Inside a vacuum chuck for silicon wafers, one branched channel feeds all the suction holes. It is milled into the chuck's underside and open below. This gasket must close it against a flat metal cover.

Positions are in mm from the chuck's middle. The channel is 4 wide and 2.7 deep, and its centre lines are:
- a straight run from (−55, 0) to (55, 0);
- a rectangle through (±35, ±54);
- four branches from (±35, ±30.5) to (±55, ±30.5).

Along all of them the chuck has a recess for the gasket, 10 wide and 0.8 deep, with the channel in the middle of its floor. The cover is screwed down metal to metal. Vacuum enters through a 4 mm hole in the cover at (31, 0).

The channel runs at 40 kPa below ambient, in dry air at 15 to 35 °C. The cover comes off for washing. Quantity: 120 a year.

One piece follows the whole channel, because any joint between strips could leak. It is laser-cut from 1 mm nitrile sheet, so 120 a year need no die. Nitrile is soft enough to seal under a light squeeze, and dry air at room temperature asks for nothing more special.

The recess is 0.8 mm deep and the cover stops on metal. The 1 mm sheet is therefore always squeezed by a fifth, however hard the screws are tightened.

The strip is 9 mm wide. That leaves 2.5 mm of sealing land on each side of the 4 mm channel, and 0.5 mm of play to each wall of the recess, so it drops in easily. Squeezed rubber keeps its volume: 9 × 1 − 10 × 0.8 = 1 mm² of its section has to go somewhere. It bulges into the channel, which has 10.8 mm².

A 4 mm hole at (31, 0) matches the cover's port, and a second one lies at (−31, 0). The strip's outline is the same when turned half round, so after washing it can go back either way. A single hole could then end up at (−31, 0), 62 mm from the port. The strip would cover the port and the chuck would get no vacuum. With two, one hole meets the port either way round, and the flat cover closes the other.

CAD program (build123d, mm):

```python
"""Chuck gasket. Closes the gallery but for the port and its mirror image, so that it fits either way round"""

from build123d import *

HANGS = (Align.CENTER, Align.CENTER, Align.MAX)
CUT = Mode.SUBTRACT
SIDES = (-1, 1)


def both(x, y):
    """A place and its mirror images about both centre lines."""
    return sorted({(i * x, j * y) for i in SIDES for j in SIDES})


VACUUM_PORT = (31, 0)
INNER_ROW = 30.5
OUTER_ROW = 54
RISER_X = 35
ROW_END = 55
GALLERY_W = 4
GALLERY = [  # its middle lines, under all the suction holes
    [(-ROW_END, 0), (ROW_END, 0)],
    [(RISER_X, OUTER_ROW), (-RISER_X, OUTER_ROW), (-RISER_X, -OUTER_ROW), (RISER_X, -OUTER_ROW), (RISER_X, OUTER_ROW)],
    *[[(i * RISER_X, j * INNER_ROW), (i * ROW_END, j * INNER_ROW)] for i, j in both(1, 1)]]
GASKET_W = 9
GASKET_T = 1


def on_top(z, places):
    return Locations(*[(x, y, z) for x, y in places])


def bore(d, depth):
    Cylinder(d / 2, depth, align=HANGS, mode=CUT)


def track(points, width):
    """The path of an end mill through the points, in a sketch."""
    for a, b in zip(points, points[1:]):
        SlotCenterPoint(((a[0] + b[0]) / 2, (a[1] + b[1]) / 2), b, width)


def along_gallery(width, z=0):
    with BuildSketch(Plane.XY.offset(z)) as sketch:
        for line in GALLERY:
            track(line, width)
    return sketch.sketch


strip = along_gallery(GASKET_W)
with BuildPart() as part:
    extrude(strip, amount=GASKET_T)
    with on_top(GASKET_T, both(*VACUUM_PORT)):  # the cover closes the spare hole
        bore(GALLERY_W, GASKET_T)

result = part.part
```
